We need the door shell of a wall key cabinet, 100,000 a year, for indoor use. Take the centre of its front face as datum, x toward the opening edge.

- It closes on a body of 160 x 200 mm with 20 mm corners. The body's rim enters the door by 4 mm, and its outer face stands 1.46 mm inside that outline.
- The hinge axis is at x = -82, 29 mm behind the face, in the plane where the shells meet. The hinge wing is 160 mm long, lies inside the side wall, and bends outward from 1.75 mm before that plane.
- A lock 55.4 x 23 mm sits at x = 0.1 to 55.5, on the centreline. It hooks in at the outer end and swings in; allow 0.5 mm at the other end. It grips a panel of at most 1.06 mm, coating included.
- Two flat strips, each 119 mm long, are fixed inside: one from 51 to 97 mm above centre, the other from 17 to 63 mm below it and 12 mm toward the hinge. Keys add 5 N in all.

The door must close over the body's rim, let the hinge out and hold a lock, all in one light shell. I draw it from 0.76 mm DC01 and powder coat it. With 0.06 mm of powder on each face the panel is 0.88 mm, inside the lock's 1.06 mm grip. The wall also leaves 0.7 mm to the body's rim where that begins.

The shell is 29 mm deep, which puts its rim on the hinge axis. The front edge has a 3 mm radius, so the inside stays flat up to 97 mm, where the upper strip ends. The 20 mm corners leave 120 mm straight for its 119 mm.

On the hinge side the rim is cut back 2.5 mm over 161 mm, clear of the wing's bend. The lock opening is 56.15 x 23.6 mm: 0.6 mm spare at the swinging end, 0.15 at the hooked end and 0.3 on each side. It is pierced after drawing, so that the draw cannot distort it.

The part in CadQuery (millimetres):

```python
"""Door."""

import cadquery as cq

T = 0.76
WIDTH, HEIGHT, CORNER_R = 160, 200, 20
DOOR_DEPTH = 29
DOOR_R = 3
DOOR_NOTCH = 2.5
DOOR_HINGE_L = 160
LOCK_AT = 46.5
CASE_X = (-9, 46.4)
CASE_W = 23
CASE_R = 2.5
OPENING_PLAY = 0.3
SWING_ROOM = 0.6  # at the far end of the door's opening, where the lock's back swings through
RUN = 0.15


def slab(x0, x1, width, depth, radius):
    """An oblong from x0 to x1."""
    return (
        cq.Workplane("XY")
        .center((x0 + x1) / 2, 0)
        .rect(x1 - x0, width)
        .extrude(depth)
        .edges("|Z")
        .fillet(radius)
    )


def shell_form(depth, radius):
    """The outside of a shell as drawn."""
    return (
        cq.Workplane("XY")
        .rect(WIDTH, HEIGHT)
        .extrude(depth)
        .edges("|Z")
        .fillet(CORNER_R)
        .faces("<Z")
        .edges()
        .fillet(radius)
    )


def lock_opening():
    return slab(
        LOCK_AT - CASE_X[1] - SWING_ROOM,
        LOCK_AT - CASE_X[0] + RUN,
        CASE_W + 2 * OPENING_PLAY,
        T,
        CASE_R - 1,
    )


hinge_notch = cq.Workplane("XY", origin=(-WIDTH / 2, 0, DOOR_DEPTH)).box(
    10, DOOR_HINGE_L + 1, 2 * DOOR_NOTCH
)

door = (
    shell_form(DOOR_DEPTH, DOOR_R)
    .faces(">Z")
    .shell(-T)
    .cut(hinge_notch)
    .cut(lock_opening())
)

result = door
```
